A sliding block in a torch lifter needs a bearing on a hardened 7.938 mm guide rod, so that the ram can't turn as it travels 100 mm; the same part is the upper end stop and takes 390 N if the motor drives into it. It is held in a 12 mm H7 hole through the block's 12 mm aluminium thickness; measured from the block's top face at the end of the normal stroke, the frame's roof is 3.5 mm above and must be touched after 2 mm more travel, while 31.5 mm is free below the block at the lowest position. Play must stay small from -10 to 65 °C, with some grease and dust about, and the yearly need is 1,500.

Phosphor bronze runs well on a hardened rod. Seat and bore are turned in one chucking, so they are concentric.

A long bearing limits tilt, so the bush uses the free room below the block: 44 mm in all, with a 30.5 mm tail. The tail is 11.8 mm across and passes freely through the hole; a short cone leads into the 12.045 mm seat. With both parts at their loosest limits, 0.009 mm of press remains, and heating to 65 °C takes only about 0.003 mm of it.

The bore is 7.97 mm. At the tightest press, 0.045 mm, it closes to about 7.955 mm inside the seat, which leaves 0.017 mm of play on the rod; at the loosest, 0.009 mm, it closes by only about 0.003 mm, and the play is 0.029 mm. The tail stays at 7.97 mm, with 0.032 mm of play.

The stop must touch after 2 mm of the 3.5 mm above the block, so the rim is 1.5 mm high. At 14 mm across it rests on the block and carries the 390 N, and the press fit is spared. Chamfers of 0.5 mm at both ends ease the rod in.

CAD program (build123d, mm):

```python
"""Rod bush, upright as it is fitted.

z = 0 is the tail's lower end, and the block's top face comes at z = 42.5.
BOX_H, RAM_TOP, BLOCK_Z and ROD_BUSH_TOP count from the underside of the lifter's box, with the block at the upper end of its normal stroke.
"""

from build123d import *

BOX_H = 161
OVERTRAVEL = 2  # from each end of the normal stroke to its hard stop
LEAD_IN, CONE_L = 0.5, 1
WALL = 6
RAM_TOP = 141.5
BLOCK_H = 12
BLOCK_SKIRT = 2
BLOCK_Z = RAM_TOP - BLOCK_SKIRT
ROD_BUSH_BORE = 7.97  # closes to 7.955 at the tightest press, where it is pressed in
ROD_BUSH_L, ROD_BUSH_SEAT, ROD_BUSH_PRESS, ROD_BUSH_TAIL_D, ROD_BUSH_RIM_D = 44, 12, 0.045, 11.8, 14
ROD_BUSH_TOP = BOX_H - WALL - OVERTRAVEL  # the upper hard stop
ROD_BUSH_RIM_H = ROD_BUSH_TOP - BLOCK_Z - BLOCK_H
ROD_BUSH_TAIL_L = ROD_BUSH_L - ROD_BUSH_RIM_H - BLOCK_H


def half_section(*corners):
    """The section of a turned piece, from (diameter, height) corners."""
    with BuildSketch(Plane.XZ) as section:
        Polygon(*[(d / 2, z) for d, z in corners], align=None)
    return section.sketch


def disc(d, z=0, bore=0):
    with BuildSketch(Plane.XY.offset(z)) as face:
        Circle(d / 2)
        if bore:
            Circle(bore / 2, mode=Mode.SUBTRACT)
    return face.sketch


seat, under_rim = ROD_BUSH_SEAT + ROD_BUSH_PRESS, ROD_BUSH_TAIL_L + BLOCK_H
with BuildPart() as bush:
    revolve(half_section((0, 0), (ROD_BUSH_TAIL_D, 0), (ROD_BUSH_TAIL_D, ROD_BUSH_TAIL_L - CONE_L), (seat, ROD_BUSH_TAIL_L), (seat, under_rim), (0, under_rim)), Axis.Z)
    extrude(disc(ROD_BUSH_RIM_D, under_rim), ROD_BUSH_RIM_H)
    extrude(disc(ROD_BUSH_BORE), ROD_BUSH_L, mode=Mode.SUBTRACT)
    rims = bush.edges().group_by(Axis.Z)
    chamfer(rims[0] + rims[-1], LEAD_IN)

result = bush.part
```
